In this motor a tubular copper winding, 24.4 mm in the bore, hangs from one plate at its rear end and spins at 3,600 rpm. The plate links it to a 5.995 mm shaft, which has a knurled band 6.1 mm across and 4 mm long ending at the plate's rear face, the datum. It passes on 0.5 N m with the winding near 150 °C. A fixed magnet, 23.6 mm across, ends 4.5 mm ahead of the datum. Behind it an 11 mm commutator butts on the plate, and bare soldered wires cross the face under potting resin. The finished rotor has to be balanced here. Production is 40,000 a year.

Bare wires on its face and heat near 150 °C ask for an insulator that does not soften, so the plate is glass-filled phenolic. It is injection moulded straight over the shaft's knurl, which carries the torque without a separate joint.

The rim is 24.2 mm across, leaving 0.1 mm all round for adhesive, and 4 mm deep. At stall the bond sees 41 N over about 280 mm², or 0.15 MPa. The rim tapers by 0.6° so that it leaves the mould.

Between the rim and a 9.6 mm hub the plate is only 2.5 mm thick. The hollow this leaves in the front, 1.5 mm deep, takes the balancing putty. The hub keeps the full 4 mm, to cover the whole knurl. The front stays 0.5 mm clear of the magnet.

CAD program (build123d, mm):

```python
"""Commutator plate."""

import math
from build123d import *

BODY_L = 71
EDGE = 0.3  # edge break and lead-in
MOULD_FILLET = 0.5
CAST_DRAFT = 3
BEARING_W = 5
BEARING_SINK = 0.2
BEARING_SEAT_L = BEARING_W + BEARING_SINK
SHIM_T = 0.2
RING_WIRE = 0.8
RING_GROOVE_D = 5.2
RING_GROOVE_R = 0.5
END_PLAY = 0.1  # set by the choice of shims, from 0.1 to 0.5 thick
BOSS_L = 2
SHAFT_D, SHAFT_FRONT = 5.995, 20  # 6 g5
STUB_D, STUB_REAR, COLLAR_REAR = 3.995, 15.5, 3  # 4 g5, for an encoder or brake
KNURL_D, KNURL_L = 6.1, 4  # carries the torque from the commutator plate
WINDING_BORE = 24.4
WINDING_L = 43.5
WINDING_AT = 7.5
DISC_T, DISC_RIM_W, DISC_RIM_L, DISC_HUB_D, DISC_DRAFT, DISC_BOND = 2.5, 2, 4, 9.6, 0.6, 0.2
FRONT_BEARING_AT, REAR_BEARING_AT = BEARING_SINK - BOSS_L, BODY_L - BEARING_SEAT_L
RING_STANDOFF = SHIM_T + END_PLAY / 2 + RING_WIRE / 2
RINGS_AT = (FRONT_BEARING_AT - RING_STANDOFF, REAR_BEARING_AT + BEARING_W + RING_STANDOFF)
DISC_AT = WINDING_AT + WINDING_L
KNURL_AT = DISC_AT - KNURL_L
ON_BASE = (Align.CENTER, Align.CENTER, Align.MIN)


def rims(part, *places):
    """The circular edges at these places, each a diameter and a height."""
    circles = part.edges().filter_by(GeomType.CIRCLE)
    return [edge for edge in circles if any(math.dist((2 * edge.radius, edge.arc_center.Z), place) < 1e-4 for place in places)]


def make_shaft():
    with BuildPart() as shaft:
        with Locations((0, 0, -SHAFT_FRONT)):
            Cylinder(SHAFT_D / 2, SHAFT_FRONT + BODY_L + COLLAR_REAR, align=ON_BASE)
        with Locations((0, 0, BODY_L)):
            Cylinder(STUB_D / 2, STUB_REAR, align=ON_BASE)
        chamfer(rims(shaft, (SHAFT_D, -SHAFT_FRONT), (SHAFT_D, BODY_L + COLLAR_REAR), (STUB_D, BODY_L + STUB_REAR)), EDGE)
        with Locations((0, 0, KNURL_AT)):
            Cylinder(KNURL_D / 2, KNURL_L, align=ON_BASE)
        with Locations(*[(0, 0, z) for z in RINGS_AT]):
            Torus(RING_GROOVE_D / 2 + RING_GROOVE_R, RING_GROOVE_R, mode=Mode.SUBTRACT)
    return shaft.part


def plate_moulding():
    """The commutator plate, before the shaft takes its room. The groove in its front takes the balancing putty."""
    rim = (WINDING_BORE - DISC_BOND) / 2
    with BuildPart() as moulding:
        with BuildSketch():
            Circle(rim)
        extrude(amount=-DISC_RIM_L, taper=DISC_DRAFT)
        chamfer(moulding.edges().group_by(Axis.Z)[0], EDGE)
        with BuildSketch(Plane.XY.offset(-DISC_RIM_L)):
            Circle(rim - DISC_RIM_W)
            Circle(DISC_HUB_D / 2, mode=Mode.SUBTRACT)
        extrude(amount=DISC_RIM_L - DISC_T, taper=CAST_DRAFT, mode=Mode.SUBTRACT)
        fillet(moulding.edges().filter_by(GeomType.CIRCLE).group_by(Axis.Z)[2], MOULD_FILLET)
    return moulding.part


def plate_insert():
    return Pos(0, 0, -DISC_AT) * make_shaft()


moulding, shaft = plate_moulding(), plate_insert()
with BuildPart() as plate:
    add(moulding)
    add(shaft, mode=Mode.SUBTRACT)

result = plate.part
```
